- Links two motors of a drone's camera gimbal: it hangs from the yaw motor and carries the roll motor.
- Datum: centre of the yaw motor's lower face; y rearward, z up, mm. The roll motor's back face is upright, centred at y 21, z -24.5, and the motor lies ahead of it.
- Both motors are Ø18, with three M1.6 threads on an 11 mm circle: one is straight ahead of the yaw axis, and one straight above the roll axis. A pilot of Ø6 stands 0.8 out of the yaw motor's lower face. Leads pass through both centres in liners of Ø6.
- End stops touch this part's side edges. The yaw pegs' faces lie 5.5 from a radial line turned 25° either way, 13 to 18 behind the axis. The roll fingers' faces lie 5.5 from a line turned 35°, 8.3 to 10.9 above the roll axis.
- Load: under 90 g, centred up to 29 ahead of the roll motor's back.
- Outdoors; 5,000 a year.

Two flat motor faces at a right angle, 21 mm and 24.5 mm apart, call for a bent strap. I cut it from 2 mm 5052-H32 sheet, which takes a 2 mm inside radius without cracking, and anodise it. One bend does the job, and no tool has to be built.

The strap is 11 mm wide, because the stops expect an edge 5.5 mm from each axis. The load bends it with 0.09 x 9.81 x 29 = 26 N mm. Over 7.3 mm³ that is 3.5 MPa, against a typical yield stress of 190, so strength is ample. With 7.3 mm⁴ and 70,000 MPa, the strap's 45 mm tilt the load by at most 26 x 45 / (70,000 x 7.3) = 0.0023 rad, or 0.13°. The load sinks by under 0.1 mm, so the strap is stiff enough to carry it as well.

Each end widens to an Ø18 disc that backs the whole motor face. The discs have three Ø1.9 holes for the M1.6 screws and an Ø6.2 hole for the lead's liner, which under the yaw motor takes the pilot too. The sheet lies under the yaw motor and behind the roll motor, so the yaw motor bears on the outer face of the bend and the roll motor on the inner one.

The model, in build123d:

```python
"""Yaw arm."""

import math
from build123d import *

PITCH_Z = 23
YAW_Y = -138
ROOF_Z1 = 52
GIMBAL_MOTOR_D = 18
GIMBAL_MOTOR_L = 9.5
GIMBAL_PCD = 11
GIMBAL_PILOT = 6
SHEET_T = 2
BEND_R = 2
YAW_ARM_W = 11
DAMPER_H = 5
YAW_TOP = ROOF_Z1 + DAMPER_H
ROLL_Y = -117  # the roll motor's back
YAW_ARM = (ROLL_Y - YAW_Y, PITCH_Z - (YAW_TOP - GIMBAL_MOTOR_L))
ADD = Mode.ADD
CUT = Mode.SUBTRACT
FOOTED = (Align.CENTER, Align.CENTER, Align.MIN)
DOWN = (0, 0, -1)
AFT = (0, 1, 0)


def facing(point, way):
    return Location(Plane(point, z_dir=way))


def ring(d, count, start=0):
    return [(d / 2 * math.cos(a), d / 2 * math.sin(a)) for a in (math.radians(start + 360 * k / count) for k in range(count))]


GIMBAL_HOLES = ring(GIMBAL_PCD, 3, 90)


def rod(points, way, d, length, mode=ADD):
    with Locations(*[facing(p, way) for p in points]):
        Cylinder(d / 2, length, align=FOOTED, mode=mode)


def flat(points, plane=Plane.XY):
    with BuildSketch(plane) as sketch:
        Polygon(*points, align=None)
    return sketch.sketch


# A bent strap from under the yaw motor to the back of the roll motor; origin on the yaw motor's face
back, drop = YAW_ARM
with BuildPart() as part:
    extrude(flat([(0, 0), (back + SHEET_T, 0), (back + SHEET_T, drop), (back, drop), (back, -SHEET_T), (0, -SHEET_T)], Plane.YZ), YAW_ARM_W / 2, both=True)
    edges = part.edges().filter_by(Axis.X)
    fillet(edges.sort_by_distance((0, back + SHEET_T, 0))[0], BEND_R + SHEET_T)
    fillet(part.edges().filter_by(Axis.X).sort_by_distance((0, back, -SHEET_T))[0], BEND_R)
    rod([(0, 0, 0)], DOWN, GIMBAL_MOTOR_D, SHEET_T)
    rod([(0, back, drop)], AFT, GIMBAL_MOTOR_D, SHEET_T)
    rod([(0, 0, 0)], DOWN, GIMBAL_PILOT + 0.2, SHEET_T, CUT)
    rod([(0, back, drop)], AFT, GIMBAL_PILOT + 0.2, SHEET_T, CUT)
    rod([(x, -y, 0) for x, y in GIMBAL_HOLES], DOWN, 1.9, SHEET_T, CUT)
    rod([(x, back, drop + y) for x, y in GIMBAL_HOLES], AFT, 1.9, SHEET_T, CUT)

result = part.part
```
